This part closes the front of a servo motor, bolts it to the machine and holds the front bearing. Distances run rearward from the mounting face. The machine takes a 50 h7 pilot, 3 mm high, and four M5 socket screws with heads on the motor's side, on a 70 mm circle in a 60 mm square. The bearing is 35 mm across, 10.88 to 11 mm wide, and ends at 12.2. A plate 47.6 mm across clamps it from the front with three M2 screws on a 42.6 mm circle. The 29 mm rotor passes through. The housing starts at 11, with a 56 mm register 3 mm deep, four M3 screws at (±25.8, ±15.6) whose tips reach 4.5, and a 3 mm dowel at (15.6, -25.8). Winding parts begin at 13.9. The bearing brings 248 N radially and 159 N axially, at up to 100 °C. Yearly need: 30,000.

Pockets, ribs and ears at 30,000 a year point to die-cast A380. Mounting face, pilot and bearing seat are then turned in one chucking, so they run true to each other.

Hot aluminium opens about 0.03 mm round the steel ring, so the plate must really clamp it. I make the seat 10.8 mm deep, which leaves the ring 0.08 to 0.2 mm proud. Behind it a lip of 30.5 mm bore stops the bearing and lets the rotor pass.

Six cored pockets with 3° of draft keep the walls even. Three of the ribs between them take the plate's screws. A shallow dish, down to 11.5, keeps the ribs away from the windings.

The corner grooves' walls lie 19.5 mm from the axis, 1 mm clear of the M5 heads. The M3 screws engage 6.5 mm in threads 7.3 mm deep. Two notches at the rear seam let a tool part the joint.

CAD program (CadQuery, mm):

```python
"""Front flange."""

import cadquery as cq
from math import cos, radians, sin

FRAME = 60
GROOVE_FROM_AXIS = 19.5     # walls of the corner grooves, which clear M5 socket screws
GROOVE_R = 5
FRAME_EDGE_R = 1.2
DRAFT, CORE_DRAFT = 1.5, 3
LEAD_IN = 0.3
REGISTER_D = 56
SPIGOT_D = REGISTER_D - 0.02
TIE_X, TIE_Y = 25.8, 15.6   # frame screws, in the lobes beside the grooves
TIE_SPOTS = [(sx * TIE_X, sy * TIE_Y) for sx in (1, -1) for sy in (1, -1)]
DOWEL_SPOT = (TIE_Y, -TIE_X)                # clocks flange, stator and bracket in the housing
DOWEL_HOLE = 2.99
DOWEL_SUNK = 3.5
PITCH = {2: 0.4, 2.5: 0.45, 3: 0.5, 4: 0.7}
FRONT_BEARING = (15, 35, 11, 21.4)      # 6202
BEARING_PINCH = 0.2
FLANGE_L, EAR_T, EAR_R = 11, 6, 4.5
PILOT_D, PILOT_H, PILOT_BORE = 50, 3, 48
MOUNT_PCD, MOUNT_HOLE = 70, 5.5
PRY_W, PRY_L, PRY_DEEP = 6.5, 0.7, 1.2
FRONT_SPIGOT_L = 2.8
FRONT_LIP_D = 30.5          # the rotor passes through it
POCKET_R, POCKET_W, POCKET_ARC, POCKET_FLOOR, POCKETS = 23.3, 5.4, 38, 3.6, 6
DISH_R, DISH_FLOOR = (18.5, 21, 26.1, 26.4), 11.5     # keeps the ribs 1.8 or more from the coils' heads
LOBE_CORE_D, LOBE_CORE_L = 3, 7.5
LOBE_CORE_SPOTS = [(y, x) for x, y in TIE_SPOTS if (y, x) != DOWEL_SPOT]
TIE_THREAD = 7.3
PLATE_T = 1.2
PLATE_SCREW_R = 21.3
PLATE_THREAD, PLATE_SEAT_AT = 6, PLATE_T + BEARING_PINCH
PLATE_SCREW_ANGLES = (90, 210, 330)
FRONT_BEARING_AT = PLATE_T


def polar(r, angle):
    return r * cos(radians(angle)), r * sin(radians(angle))


def half_section(*points):
    """A section through (r, z) points, to be revolved about Z."""
    return cq.Workplane("XZ").polyline(points).close()


def tapped_depth(d, thread):
    """Depth of the tap drill's full diameter under a blind thread."""
    return thread + 2 * PITCH[d]


def tapped_hole(d, thread):
    """A blind tapped hole from the origin toward -Z: thread, run-out and the drill's point."""
    core, deep = (d - PITCH[d]) / 2, tapped_depth(d, thread)
    return half_section((0, 0), (d / 2, 0), (d / 2, -thread), (core, -thread), (core, -deep), (0, -deep - 0.6 * core)).revolve()


def frame_outline():
    """The square of the frame with its four corner grooves."""
    h, g = FRAME / 2, GROOVE_FROM_AXIS
    points = [(h, -g), (h, g), (g, g), (g, h), (-g, h), (-g, g),
              (-h, g), (-h, -g), (-g, -g), (-g, -h), (g, -h), (g, -g), (h, -g)]
    return (
        cq.Sketch()
        .polygon(points)
        .vertices(cq.selectors.BoxSelector((-g - 1, -g - 1, -1), (g + 1, g + 1, 1)))
        .fillet(GROOVE_R)
        .reset()
        .vertices(">X or <X or >Y or <Y")
        .fillet(FRAME_EDGE_R)
        .reset()
    )


def flange_bore():
    """(r, z) from the pilot's face inward: recess for the plate, bearing seat, lip."""
    _, seat_d, width, _ = FRONT_BEARING
    floor = FRONT_BEARING_AT + width
    return [(PILOT_BORE / 2, -PILOT_H), (PILOT_BORE / 2, PLATE_SEAT_AT), (seat_d / 2 + LEAD_IN, PLATE_SEAT_AT), (seat_d / 2, PLATE_SEAT_AT + LEAD_IN),
            (seat_d / 2, floor), (FRONT_LIP_D / 2, floor), (FRONT_LIP_D / 2, FLANGE_L + FRONT_SPIGOT_L)]


def pry_notches():
    return (
        cq.Workplane("XY", origin=(0, 0, FLANGE_L - PRY_L))
        .pushPoints([(side * FRAME / 2, 0) for side in (1, -1)])
        .box(2 * PRY_DEEP, PRY_W, 2 * PRY_L, centered=(True, True, False))
    )


def pocket():
    """The core of the pocket on +X, rounded at its floor."""
    inner, outer, half = POCKET_R - POCKET_W / 2, POCKET_R + POCKET_W / 2, POCKET_ARC / 2
    return (
        cq.Workplane("XY", origin=(0, 0, back))
        .moveTo(*polar(outer, -half))
        .threePointArc((outer, 0), polar(outer, half))
        .tangentArcPoint(polar(inner, half), relative=False)
        .threePointArc((inner, 0), polar(inner, -half))
        .tangentArcPoint(polar(outer, -half), relative=False)
        .close()
        .extrude(POCKET_FLOOR - back, taper=CORE_DRAFT)
        .faces("<Z")
        .edges()
        .fillet(1)
    )


back = FLANGE_L + FRONT_SPIGOT_L
ears = cq.Sketch().rect(FRAME, FRAME).vertices().fillet(EAR_R).reset()
flange = cq.Workplane("XY").placeSketch(ears).extrude(EAR_T, taper=DRAFT)
flange = flange.union(cq.Workplane("XY").placeSketch(frame_outline()).extrude(FLANGE_L, taper=DRAFT))

# Pilot and spigot
flange = flange.union(
    half_section((0, -PILOT_H), (PILOT_D / 2 - LEAD_IN, -PILOT_H), (PILOT_D / 2, LEAD_IN - PILOT_H), (PILOT_D / 2, FLANGE_L),
                 (SPIGOT_D / 2, FLANGE_L), (SPIGOT_D / 2, back - LEAD_IN), (SPIGOT_D / 2 - LEAD_IN, back), (0, back)).revolve()
)
flange = flange.cut(half_section((0, -PILOT_H), *flange_bore(), (0, back)).revolve())

# Cored pockets, which leave six ribs
core = pocket()
for k in range(POCKETS):
    flange = flange.cut(core.rotate((0, 0, 0), (0, 0, 1), k * 360 / POCKETS))
flange = flange.cut(half_section(*zip(DISH_R, (back, DISH_FLOOR, DISH_FLOOR, back))).revolve())

# The lobes that take no screw or dowel are cored
flange = flange.cut(
    cq.Workplane("XY", origin=(0, 0, FLANGE_L))
    .pushPoints(LOBE_CORE_SPOTS)
    .circle(LOBE_CORE_D / 2)
    .extrude(-LOBE_CORE_L, taper=CORE_DRAFT)
)
flange = flange.cut(pry_notches())
flange = flange.cut(
    cq.Workplane("XY").polarArray(MOUNT_PCD / 2, 45, 360, 4).circle(MOUNT_HOLE / 2).extrude(back)
)
for x, y in TIE_SPOTS:
    flange = flange.cut(tapped_hole(3, TIE_THREAD).translate((x, y, FLANGE_L)))
flange = flange.cut(
    cq.Workplane("XY", origin=(*DOWEL_SPOT, FLANGE_L)).circle(DOWEL_HOLE / 2).extrude(-(DOWEL_SUNK + 1))
)
for a in PLATE_SCREW_ANGLES:
    flange = flange.cut(
        tapped_hole(2, PLATE_THREAD)
        .rotate((0, 0, 0), (1, 0, 0), 180)
        .translate((*polar(PLATE_SCREW_R, a), PLATE_SEAT_AT))
    )

result = flange
```
